- One blade of a robot claw's jaw. Four blades with gaps between them make a jaw, and two jaws grip objects up to 50 mm wide.
- Datum: the M3 screw that clamps the stack to its toothed carrier; y points to the tip, and the gripping side is at negative x.
- Jaw pivot at (-14.5, -28.6); the other jaw's pivot is 27.5 mm further towards negative x.
- With both jaws turned 23.3° inwards, the tips must press on each other.
- Round spacers, 6 mm across, keep the blades apart.
- Room: the claw's plate has corners up to 19 mm from the pivot, and the blade sweeps past them.
- Load: 31 N at the tip when one jaw alone is blocked, perhaps all on one blade.
- Make 8,000 a year.

The shut position sets the length. The tip stands 38 mm ahead of the clamp screw, about 68 mm from the pivot, and just passes the claw's centre line after 23.3°, which takes up the gears' backlash. The heel stays 20 mm from the pivot and so passes the plate's corners.

If one blade takes the full 31 N, the bending stress is greatest at a notch about 5 mm ahead of the clamp screw, where some 8 mm of width is left: 6 x 31 x 33 / (2 x 8²) = 48 N/mm². Sheet 5052, 2 mm thick, is strong enough and keeps the claw light.

The gripping edge has rounded serrations, about 4 mm apart near the tip, to hold small or uneven objects. The laser cuts them with the outline at no extra step, and tumbling takes off the burrs.

One screw would let the blades fan out, so a second 3.2 mm hole, 20 mm ahead, ties the stack together. Three 3 mm holes are spare.

CAD program (build123d, mm):

```python
"""Finger. About the screw that clamps it to the carrier."""

from build123d import *

M3_CLEAR = 3.2
FINGER_T = 2
FINGER_BACK = [(-5.5, -9.6, 1.5), (-0.3, -9, 2), (1.3, -5.1, 2), (5.3, 0, 3), (7, 10.5, 6), (4.6, 32, 2), (-0.8, 38.6, 0.7)]
FINGER_EDGE = [(-2.2, 37, 0.6), (0.6, 35.2, 0.9), (-2.5, 33.3, 0.7), (0.1, 31.2, 0.9), (-3.1, 29.3, 0.7), (-0.6, 27.2, 0.9),
               (-3.8, 25.3, 0.7), (-1.4, 23.2, 0.8), (-4.4, 21.6, 2), (-4.4, 17.4, 2), (-0.8, 15.6, 1), (-3.8, 13.4, 0.8),
               (-0.6, 10.7, 1.3), (-3.7, 8, 0.8), (-2, 4.8, 1), (-5.6, 4.4, 0.8), (-4.6, 0.9, 1), (-8.9, 0.8, 0.9),
               (-6.8, -2.2, 1), (-9.8, -3.6, 0.8), (-7.6, -6.4, 1), (-11, -8.8, 0.8)]
FINGER_SCREWS, FINGER_HOLES = [(0, 0), (1.7, 20)], [(2, 8.4), (2, 27), (-3.5, -6)]
FINGER_HOLE = 3


def rounded_outline(corners):
    """A face through (x, y, corner radius)."""
    with BuildSketch() as s:
        with BuildLine():
            Polyline([c[:2] for c in corners], close=True)
        make_face()
        for x, y, r in corners:
            if r:
                fillet(s.vertices().sort_by_distance((x, y, 0))[0], r)
    face = s.face()
    return face if face.normal_at().Z > 0 else -face


with BuildPart() as p:
    with BuildSketch():
        add(rounded_outline(FINGER_BACK + FINGER_EDGE))
        with Locations(FINGER_SCREWS):
            Circle(M3_CLEAR / 2, mode=Mode.SUBTRACT)
        with Locations(FINGER_HOLES):
            Circle(FINGER_HOLE / 2, mode=Mode.SUBTRACT)
    extrude(amount=FINGER_T)

result = p.part
```
